One floor a year is needed for a 58 kg underwater vehicle; it carries a 16 kg pressure hull, doubled by crane snatch, in fresh and salt water, and should weigh next to nothing when submerged. From its centre, side plates meet it at y ±250 (M6 at x ±90 and ±270, 6 mm dowels at x ±180) and cross frames at x ±300 (M6 at y ±140, dowels at y ±200), while the hull takes four M6 from below on a 200 mm circle at 45 degrees, with a 50 mm anode hanging at the centre and a 22 mm sensor at (41.5, 72). Water ducts of 106 mm pass at x ±232, their inlet guards on four M3 at 45 degrees on a 122 mm circle; thrusters of 38 N need M6 at (194 ±46, ±174 ±26), their cowls at (146, ±174 ±62), and battery saddles at x -250 and -125, y ±174 ±56.

The floor joins everything low in the vehicle, so hole positions matter more than strength. I rout it from 15 mm HDPE, which just floats and doesn't corrode.

The thickness suits the edge joints. Each M6 screw enters a 26 mm deep edge hole and pulls on a 10 x 13 barrel nut, 16 mm in from the edge. The nut's pocket is 14 mm deep from below, so 1 mm of skin closes it on top. Dowel holes 12 mm deep take the shear.

Thruster and cowl screws come from above and are often undone, so they get 9 mm holes for steel inserts, with flange recesses underneath where the screws pull them tight. The hull stands on top, and its 314 N with snatch leaves through eight dowels: 314 / (8 × 6 × 12) = 0.55 MPa in the plastic. Batteries, thrusters and the floor's own weight come on top, but even the whole vehicle's 58 × 9.81 × 2 = 1,138 N would make only 2.0 MPa, and HDPE yields above 20.

The anode gets a 56 mm opening and the sensor 30 mm. Four windows beside the hull let water drain when the vehicle is lifted.

The part in FreeCAD (millimetres):

```python
"""Floor."""

import math
import FreeCAD as App
import Part
from FreeCAD import Vector

SIDES = (-1, 1)
CLEAR = {3: 3.4, 4: 4.5, 5: 5.5, 6: 6.6}


def polar(r, angle):
    return (r * math.cos(math.radians(angle)), r * math.sin(math.radians(angle)))


def circle_of(r, count, start=0):
    return [polar(r, start + k * 360 / count) for k in range(count)]


def four(x, y):
    return [(i * x, j * y) for i in SIDES for j in SIDES]


def moved(points, dx, dy):
    return [(x + dx, y + dy) for x, y in points]


PLATE = 15
HALF = 250
BAY = 300
EDGE_HOLE, BARREL, BARREL_FROM = 26, (10, 13), 16  # edge screws pull on barrel nuts in blind pockets
DOWEL = (6, 20)
DOWEL_IN = 12
INSERT_D, INSERT_FLANGE = 9, (14, 1.5)  # steel threads as long as the plate is thick
FLOOR_SCREWS = (-270, -90, 90, 270)
FLOOR_DOWELS = (-180, 180)
END_SCREW_Y = 140
END_DOWEL_Y = 200
FLOOR_WINDOWS = [(-195, 182, 90, 76), (-62, 182, 76, 76)]  # x, y, length, width
DUCT_D = 106
HEAVE_X = 232
GUARD_R = 61
HULL_FEET = circle_of(100, 4, 45)
ANODE_ROOM = 56
RISER_R = 83
DEPTH_AT = polar(RISER_R, 60)
DEPTH_ROOM = 30
PAD_Z = -24
BRACKET_HOLES = four(46, 26)
SURGE_X = 170
SURGE_Y = 174
COWL_FOOT_X = -24
COWL_SPAN = 62
SADDLE_X = (-250, -125)
SADDLE_SCREW = 56


def rectangle(x0, x1, y0, y1, r, thickness):
    block = Part.makeBox(x1 - x0, y1 - y0, thickness, Vector(x0, y0, 0))
    return block.makeFillet(r, [e for e in block.Edges if e.BoundBox.ZLength > thickness / 2])


def on(points, z):
    return [((x, y, z), (0, 0, 1)) for x, y in points]


def under(points, z):
    return [((x, y, z), (0, 0, -1)) for x, y in points]


def bore(shape, places, d, depth):
    """Each place is a point on a face and the way that the face looks."""
    return shape.cut([Part.makeCylinder(d / 2, depth, Vector(*at), Vector(*way) * -1) for at, way in places])


def barrels(screws):
    return [(x - u * BARREL_FROM, y - v * BARREL_FROM) for (x, y, _), (u, v, _) in screws]


BARREL_DEPTH = (PLATE + BARREL[1]) / 2


def edge_joints(shape, screws, dowels):
    """Holes in a plate's edges for screws and dowels; the pockets of the barrel nuts open on the face that is out of sight."""
    shape = bore(shape, screws, CLEAR[6], EDGE_HOLE)
    shape = bore(shape, under(barrels(screws), 0), BARREL[0], BARREL_DEPTH)
    return bore(shape, dowels, DOWEL[0], DOWEL_IN)


def insert_holes(shape, places):
    shape = bore(shape, places, INSERT_D, PLATE)
    return bore(shape, places, INSERT_FLANGE[0] + 0.5, INSERT_FLANGE[1])


def long_edges(xs):
    return [((x, s * HALF, PLATE / 2), (0, s, 0)) for s in SIDES for x in xs]


def floor_ends(y):
    return [((x, v, PLATE / 2), (x / BAY, 0, 0)) for x, v in four(BAY, y)]


def both_sides(x, spread):
    return [(x, s * SURGE_Y + k * spread) for s in SIDES for k in SIDES]


SURGE_HOLES = [(SURGE_X - PAD_Z + u, s * SURGE_Y + v) for s in SIDES for u, v in BRACKET_HOLES]
COWL_FEET, SADDLE_HOLES = both_sides(SURGE_X + COWL_FOOT_X, COWL_SPAN), [p for x in SADDLE_X for p in both_sides(x, SADDLE_SCREW)]
FLOOR_INSERTS = SURGE_HOLES + COWL_FEET
GUARD_HOLES = circle_of(GUARD_R, 4, 45)
INLET_HOLES = [p for s in SIDES for p in moved(GUARD_HOLES, s * HEAVE_X, 0)]  # for the screws of the inlet guards, under the floor
FLOOR_JOINTS = long_edges(FLOOR_SCREWS) + floor_ends(END_SCREW_Y), long_edges(FLOOR_DOWELS) + floor_ends(END_DOWEL_Y)

floor = rectangle(-BAY, BAY, -HALF, HALF, 2, PLATE)
for s in SIDES:
    for x, y, length, width in FLOOR_WINDOWS:
        floor = floor.cut(rectangle(x - length / 2, x + length / 2, s * y - width / 2, s * y + width / 2, 12, PLATE))
floor = bore(floor, on(circle_of(HEAVE_X, 2), PLATE), DUCT_D, PLATE)
floor = bore(floor, on(INLET_HOLES, PLATE), 3, PLATE)
floor = bore(floor, on([DEPTH_AT], PLATE), DEPTH_ROOM, PLATE)
floor = bore(floor, on([(0, 0)], PLATE), ANODE_ROOM, PLATE)
floor = bore(floor, on(HULL_FEET + SADDLE_HOLES, PLATE), CLEAR[6], PLATE)
floor = insert_holes(floor, under(FLOOR_INSERTS, 0))
floor = edge_joints(floor, *FLOOR_JOINTS)

result = floor.removeSplitter()
Part.show(result)
```
